Needed: a stiff backbone for a robot's front bumper. It links the bumper's skin to two guide pins and works two switches.

From the floor under the drive axle's middle, front −y, everything at z 65:
- The skin's inside is at y −229.3 and x ±199.8, with R84 corners. It leans 1°, wider toward the floor.
- Two 8 mm shoulder screws with M6 threads run along y at x ±161. Their shoulders seat at y −188.
- A return spring round each screw, 14.5 mm outside, presses on the same plane.
- Two 5 mm switch plungers rest against the same plane at x ±177.5.
- Fixed stops, x 151 to 171 on each side, meet that plane after 12 mm of travel to the rear.

Casters swivel behind. At rest, stay ahead of y −211 within x ±140, and below z 72 throughout, where the screw heads of two drop sensors hang. The sensors look down at x ±129 to ±147, y −201 to −193; at rest, keep that clear too. The worst load is 300 N against the middle of the skin. 200 a year, indoors.

All the interfaces lie at one height, so a flat bow does the job. I laser cut it from 12 mm aluminium plate, which gives the curve without bending or a tool. Its top lies at z 71, 1 mm below the sensors' screws.

The outer edge follows the skin as a long glue line, 0.5 mm inside it at the top and, as the skin leans, 0.71 mm at the bottom. A gap-filling acrylic bonds it. With a close fit, 0.05 mm at the top and 0.26 mm at the bottom, the bow might not seat: a laser cut in 12 mm plate and a formed skin stray by more than that. The bow is 15 mm deep. Taken as a straight beam on pins 322 mm apart, 300 N in the middle gives 150 × 161 = 24,150 N mm. On 12 × 15² / 6 = 450 mm³ that is 54 MPa, well within the alloy.

Across the middle its inner edge lies at y −213.7, ahead of the casters' limit. From x ±116 it curves back, and if it went on so, it would lie at y −209.4 at x ±140, 1.6 mm past the limit. So from x ±133 out to x ±141 this edge runs straight at y −211.5. That leaves the bow 12.6 mm deep at x ±141, where the same load gives only 150 × 20 = 3,000 N mm. On 12 × 12.6² / 6 = 318 mm³ that is 9 MPa. Beyond x ±152 the bow stays solid back to y −188. These ends give one flat face about 36 mm wide, which seats the pin and its spring, pushes the plunger and meets the stop. An M6 thread 13 mm deep is tapped into each end. It lies 9 mm from the inner edge, which leaves 6 mm of wall there and 3 mm above and below. A laser's edge can lean about 1° in plate this thick, which would tilt the pins. So I have the blank cut 0.5 mm long at both end faces, and these milled square to y −188 before tapping. The model below shows them as milled.

The model, in build123d:

```python
"""Bumper bar. A bow that is bonded along the inside of the bumper. Each end takes a guide pin and works a switch."""

import math
from functools import cache
from build123d import *

SIDES = (1, -1)
BACK = (0, 1, 0)
PITCH = {3: 0.5, 4: 0.7, 5: 0.8, 6: 1.0, 8: 1.25}  # ISO metric coarse
WALL = 3  # all formed shells
COVER_HALF = 196
COVER_END = 214
COVER_TOP = 198
COVER_DRAFT = 1
FRONT_R, REAR_R = 80, 85
BUMPER_AHEAD = 16
BUMPER_LAP = 4.5
GUIDE_X = 161
GUIDE_Z = 65
GUIDE_W = 20
BAR_T, BAR_W, BAR_Y, BAR_THREAD = 12, 15, -188, 13
BAR_GAP = 0.5  # for the glue, at the bar's top; the skin leans away below
RUN_X, RUN_Y = 141, -211.5  # out to here the inner edge stays ahead of the casters


def tan(angle):
    return math.tan(math.radians(angle))


def facing(point, way, x=None):
    """A place whose z points that way."""
    return Plane(point, x_dir=x or ((0, 1, 0) if abs(way[0]) > 0.5 else (1, 0, 0)), z_dir=way).location


def across(y):
    """The plane across the robot at y; it faces the front."""
    return Plane.XZ.offset(-y)


def flare(z):
    """How far the base cover stands out at that height, from its draft."""
    return (COVER_TOP - z) * tan(COVER_DRAFT)


BAR_THREADS = [facing((s * GUIDE_X, BAR_Y, GUIDE_Z), BACK) for s in SIDES]


@cache
def blind_thread(d, depth):
    """The room of a tapped blind hole: lead-in, thread, run-out of four pitches and the drill's point."""
    r, core, floor = d / 2, (d - PITCH[d]) / 2, depth + 4 * PITCH[d]
    with BuildPart() as room:
        with BuildSketch(Plane.XZ):
            Polygon((0, 0), (0, -floor - core * tan(20)), (core, -floor), (core, -depth), (r, -depth), (r, -0.3), (r + 0.3, 0), align=None)
        revolve(axis=Axis.Z)
    return room.part


def base_plan(grow):
    with BuildSketch() as plan:
        Rectangle(2 * (COVER_HALF + grow), 2 * (COVER_END + grow))
        fillet(plan.vertices().group_by(Axis.Y)[0], FRONT_R + grow)
        fillet(plan.vertices().group_by(Axis.Y)[-1], REAR_R + grow)
    return plan.sketch


grow = flare(GUIDE_Z + BAR_T / 2) + BUMPER_LAP - WALL - BAR_GAP
with BuildSketch() as inside:
    add(base_plan(grow - BAR_W))
    Rectangle(2 * GUIDE_X - GUIDE_W + 2, 2 * COVER_END, mode=Mode.INTERSECT)
    Rectangle(2 * RUN_X, 2 * (BUMPER_LAP - BUMPER_AHEAD - RUN_Y))
with BuildPart() as bar:
    with BuildSketch(Plane((0, BUMPER_LAP - BUMPER_AHEAD, GUIDE_Z - BAR_T / 2))):
        add(base_plan(grow))
        add(inside.sketch, mode=Mode.SUBTRACT)
    extrude(amount=BAR_T)
    split(bisect_by=across(BAR_Y))  # the blank is cut 0.5 longer here, and milled square before tapping
    with Locations(*BAR_THREADS):
        add(blind_thread(6, BAR_THREAD), mode=Mode.SUBTRACT)

result = bar.part
```
